- This shaft drives the hob spindle of a gear hobbing machine from a bevel gear. It shifts lengthwise with the hob slide, 50.8 mm each way; the bevel gear stays.
- Datum: the bevel gears' apex, slide in mid-travel.
- Bevel gear: bore with eight splines, 32 × 38 × 6 mm, from 31 to 124 mm; a felt wiper on the splines to 129 mm. The space before it is 44 mm wide, back to −110 mm.
- In the slide: a lip seal for 38 mm at 291–298 mm; taper bearings 30208, with its shoulder at 392 mm, and 30206, with its shoulder at 466 mm.
- Driven gear: 84 teeth, module 3, at 406–451 mm, axis 157.5 mm away. Ratio 4:1.
- Torque: 250 N m here at the lowest hob speed; up to 1530 rpm.
- Oil in the slide, grease at the bevel gear.
- 40 a year.

Centres of 157.5 mm and 4:1 give 21 teeth of module 3. Their root is 55.5 mm, larger than the bearing seats, so I cut them on the shaft and save a key. The pinion sits between its two bearings. It is 49 mm wide, 2 mm over the driven gear at each end.

The splines run from −13 to 190 mm. At one end of the shift 86 mm are still engaged; at the other they still fill the wiper. The flanks carry about 7 MPa.

Diameters grow from the splines through 38 mm at the seal to 40 mm at the first bearing, so seal and bearing slide on from the front. The seal's lip is about 1 mm smaller than the shaft, and a plain 0.4 mm chamfer on the 38 mm step at 215 mm would cut it: the chamfer's foot, 37.2 mm, is still larger than the lip. So that step has a 20° lead down to 35 mm, 4.1 mm long. The splines, 37.8 mm across and square-ended, would cut the lip too: a thin sleeve with a tapered nose covers them while the seal passes. It is at most 39 mm outside, so that the first bearing goes over it as well. The weakest section is the 28.4 mm relief behind the splines: 16 × 250,000 / (π × 28.4³) = 56 MPa. Tooth bending is 7940 / (45 × 3 × 0.33) = 178 MPa.

The shaft is turned between centres, then milled and hobbed. Nitriding 31CrMoV9 distorts it little, so splines and teeth stay as cut; bearing seats and seal track are ground.

The model, in build123d:

```python
"""Pinion shaft."""

import math
from build123d import *

X, Y, Z = Vector(1, 0, 0), Vector(0, 1, 0), Vector(0, 0, 1)
CUT, KEEP = Mode.SUBTRACT, Mode.INTERSECT
PLAY = 0.05  # the splines are so much narrower than their grooves
TIGHT = 0.015  # a seat's size over the bore of its rolling bearing
UNDERCUT = (2, 0.3)  # width and depth of the relief at a shaft's shoulder
PRESSURE_ANGLE, BACKLASH = 20, 0.05  # each tooth is thinned by this part of its module
JOURNAL = 30
SEAL_BORE = 52
SEAL_WIDTH = 7
SPLINES, SPLINE_MINOR, SPLINE_MAJOR, SPLINE_WIDTH = 8, 32, 38, 6  # ISO 14
SPLINE_CORE, SPLINE_ROOT, SPLINE_NECK = 31.6, 29.4, 29  # diameters; the splines centre on their flanks: a round core, not used here, the root across its flats, and the neck beside the splines
BULL_MODULE = 3
PINION_TEETH = 21
BULL_Y, PINION_BEARINGS_Y = (406, 451), (392, 466)
PINION_SEAL = (38, SEAL_BORE, SEAL_WIDTH)
SEAL_LEAD = (215, 35, 20)  # start of the seal's journal; foot diameter and angle of its lead, which spreads the lip


def polar(radius, degrees, centre=(0, 0)):
    return centre[0] + radius * math.cos(math.radians(degrees)), centre[1] + radius * math.sin(math.radians(degrees))


def outline(points):
    """A face through corners (u, v) or (u, v, radius)."""
    turning = sum(a[0] * b[1] - b[0] * a[1] for a, b in zip(points, [*points[1:], points[0]]))
    with BuildSketch() as sketch:
        Polygon(*[p[:2] for p in (points if turning > 0 else points[::-1])], align=None)
        for u, v, radius in (p for p in points if len(p) > 2 and p[2]):
            fillet(sketch.vertices().sort_by_distance((u, v, 0))[0], radius)
    return sketch.sketch


def across(axis, place):
    """The sketch plane square to an axis: (y, z) across x, (x, z) across y, (x, y) across z."""
    return {"x": Plane.YZ.offset(place), "y": Plane.XZ.offset(-place), "z": Plane.XY.offset(place)}[axis]


def prism(shape, axis, start, end, mode=Mode.ADD, edges=(0, 0), draft=0):
    """Extrudes corners or a sketch along an axis; edges: the radius of the rim at the start and at the end."""
    way = {"x": X, "y": Y, "z": Z}[axis] * math.copysign(1, end - start)
    face = across(axis, start) * (outline(shape) if isinstance(shape, list) else shape)
    if draft and face.face().normal_at().dot(way) < 0:
        face = face.face().mirror(across(axis, start))
    with BuildPart() as feature:
        extrude(face, abs(end - start), dir=way, taper=draft)
        for radius, which in zip(edges, (0, -1)):
            if radius:
                fillet(feature.faces().sort_by(Axis((0, 0, 0), way))[which].outer_wire().edges(), radius)
    add(feature.part, mode=mode)


def turned(profile, place=Location(), mode=Mode.ADD):
    """Revolves corners (r, z) or (r, z, radius) about the z of a place."""
    face = Plane.XZ * outline(profile)
    with BuildPart() as feature:
        revolve(face, Axis.Z)
    add(place * feature.part, mode=mode)


def necked(start, steps, bore=0):
    """A shaft through steps (diameter, z of its end, and a pitch if it is threaded), with chamfered edges and undercut shoulders."""
    profile, z, sizes = [], start, [0, *(step[0] for step in steps), 0]
    for before, (d, end, *pitch), after in zip(sizes, steps, sizes[2:]):
        wide, deep = (2 * pitch[0], 0.8 * pitch[0]) if pitch else UNDERCUT
        for edge, way, other in ((z, 1, before), (end, -1, after)):
            lead, corner = deep if pitch else 0.4 if other else 1, [(d / 2, edge)]
            if other >= d + (0 if pitch else 1):
                corner = [(d / 2 - deep, edge), (d / 2 - deep, edge + way * wide), (d / 2, edge + way * wide)]
            elif other < d - 1:
                corner = [(d / 2 - lead, edge), (d / 2, edge + way * lead)]
            profile += corner[::way]
        z = end
    turned([(bore / 2, start), *profile, (bore / 2, z)])


def half_tooth(module, teeth, radius, helix=0):
    """Half the angle, in degrees, that an involute tooth fills at a radius."""
    slant = math.cos(math.radians(helix))
    pitch, pressure = module * teeth / 2 / slant, math.atan(math.tan(math.radians(PRESSURE_ANGLE)) / slant)
    roll = math.acos(min(1, pitch * math.cos(pressure) / radius))
    return math.degrees((math.pi / 2 - BACKLASH) / teeth + math.tan(pressure) - pressure - math.tan(roll) + roll)


def gear_face(module, teeth, helix=0):
    """The section of an involute wheel, with a tooth on +x."""
    pitch = module * teeth / 2 / math.cos(math.radians(helix))
    root, tip = pitch - 1.25 * module, pitch + module
    flank = [(r, half_tooth(module, teeth, r, helix)) for r in (root + (tip - root) * k / 5 for k in range(6))]
    rim = []
    for middle in (360 * k / teeth for k in range(teeth)):
        up = [Vector(polar(r, middle - half)) for r, half in flank]
        down = [Vector(polar(r, middle + half)) for r, half in flank[::-1]]
        rim += [Edge.make_spline(up), Edge.make_three_point_arc(up[-1], polar(tip, middle), down[0]), Edge.make_spline(down),
                Edge.make_three_point_arc(down[-1], polar(root, middle + 180 / teeth), polar(root, middle + 360 / teeth - flank[0][1]))]
    return Face(Wire(rim))


def toothed(module, teeth, z0, z1, helix=0):
    """A toothed disc; a right-hand helix is positive, and its middle section has a tooth on +x."""
    face = gear_face(module, teeth, helix)
    if helix:
        twist = math.degrees((z1 - z0) * 2 * math.sin(math.radians(helix)) / (module * teeth))
        add(Pos(0, 0, z0) * Rot(0, 0, -twist / 2) * Solid.extrude_linear_with_rotation(face, (0, 0, 0), (0, 0, z1 - z0), twist))
    else:
        extrude(Pos(0, 0, z0) * face, z1 - z0, dir=Z)


def spline_face(play=0, flats=False):
    with BuildSketch() as sketch:
        if flats:
            RegularPolygon(SPLINE_ROOT / 2, SPLINES, major_radius=False, rotation=180 / SPLINES)
        else:
            Circle((SPLINE_CORE if play else SPLINE_MINOR) / 2)
        for k in range(SPLINES // 2):
            Rectangle(2 * SPLINE_MAJOR, SPLINE_WIDTH - play, rotation=360 * k / SPLINES)
        Circle(SPLINE_MAJOR / 2 - 2 * play, mode=KEEP)
    return sketch.sketch


SEAT = JOURNAL + TIGHT
PINION_SPLINES, PINION_Y = (-13, 190), (BULL_Y[0] - 2, BULL_Y[1] + 2)

front, rear = PINION_BEARINGS_Y
step, foot, angle = SEAL_LEAD
slope, clear = math.tan(math.radians(angle)), PINION_SEAL[0] / 2 + 1  # the cut runs 1 mm past the journal
with BuildPart() as shaft:
    necked(PINION_SPLINES[0] - 2, [(SPLINE_NECK, step), (PINION_SEAL[0], front - 25), (40 + TIGHT, front), (50, BULL_Y[1] - 5), (40, rear), (SEAT, rear + 18)])
    turned([(foot / 2 - slope, step - 1), (clear, step - 1), (clear, step + (clear - foot / 2) / slope)], mode=CUT)
    prism(spline_face(PLAY, flats=True), "z", *PINION_SPLINES)
    toothed(BULL_MODULE, PINION_TEETH, *PINION_Y)

result = shaft.part
```
